Four motor drivers sit behind an opening in the back of a wearable robot's printed housing. The opening needs a cover that lets their warm air out through at least 40 cm² and keeps fingers off the boards. It is 112 mm wide and 76 mm high. From its centre, screw bosses for 2.9 mm tapping screws stand at 64 mm to each side, 35 mm below and 32 mm above, and at 26 mm to each side, 45 mm above. The housing is 150 mm wide; another plate begins 45 mm below the centre, and a groove that must stay visible runs 60 mm above it. The cover takes knocks from chairs and door frames, and is wiped with a damp cloth. We need 100 a year.

A flat sheet over the opening is enough, so I cut it by laser from 1.5 mm 5052 and powder-coat it. Everything is done in one cut, without tools, which suits 100 a year.

The plate is 140 × 96 mm. It reaches 44 mm below the opening's centre, 1 mm short of the lower plate, and 52 mm above it, which leaves the groove in view. Sixteen upright slots, 4 mm wide and 74 mm long, stand at a pitch of 7 mm. They give 16 × 293 mm² = 47 cm² before coating. A finger doesn't enter 4 mm, and the 3 mm bars between the slots are twice as wide as the sheet is thick. All slots end inside the opening, so none is blocked by the housing. Six 3.2 mm holes match the bosses.

The model, in FreeCAD:

```python
"""Vent grille: X across, Y up, Z out of the housing. The opening's centre is at X 0, Y 266."""

import FreeCAD as App
import Part
from FreeCAD import Vector

GRILLE_Y, GRILLE_SCREWS = (222, 318), [(x, y) for x in (-64, 64) for y in (231, 298)] + [(-26, 311), (26, 311)]
PLATE_T = 1.5


def slot(a, b, width):
    """An upright slot's face, with its round ends centred at a (below) and b (above)."""
    (x, y0), (_, y1) = a, b
    r = width / 2
    right = Part.LineSegment(Vector(x + r, y0, 0), Vector(x + r, y1, 0))
    top = Part.Arc(Vector(x + r, y1, 0), Vector(x, y1 + r, 0), Vector(x - r, y1, 0))
    left = Part.LineSegment(Vector(x - r, y1, 0), Vector(x - r, y0, 0))
    bottom = Part.Arc(Vector(x - r, y0, 0), Vector(x, y0 - r, 0), Vector(x + r, y0, 0))
    return Part.Face(Part.Wire([s.toShape() for s in (right, top, left, bottom)]))


grille = Part.makeBox(140, GRILLE_Y[1] - GRILLE_Y[0], PLATE_T, Vector(-70, GRILLE_Y[0], 0))
corners = [e for e in grille.Edges if abs(e.CenterOfMass.z - PLATE_T / 2) < 1e-6]
grille = grille.makeFillet(3, corners)

slots = [slot((x, GRILLE_Y[0] + 9), (x, GRILLE_Y[1] - 17), 4).extrude(Vector(0, 0, PLATE_T))
         for x in [7 * k - 52.5 for k in range(16)]]
screws = [Part.makeCylinder(3.2 / 2, PLATE_T, Vector(x, y, 0)) for x, y in GRILLE_SCREWS]
grille = grille.cut(slots + screws)

result = grille
Part.show(result)
```
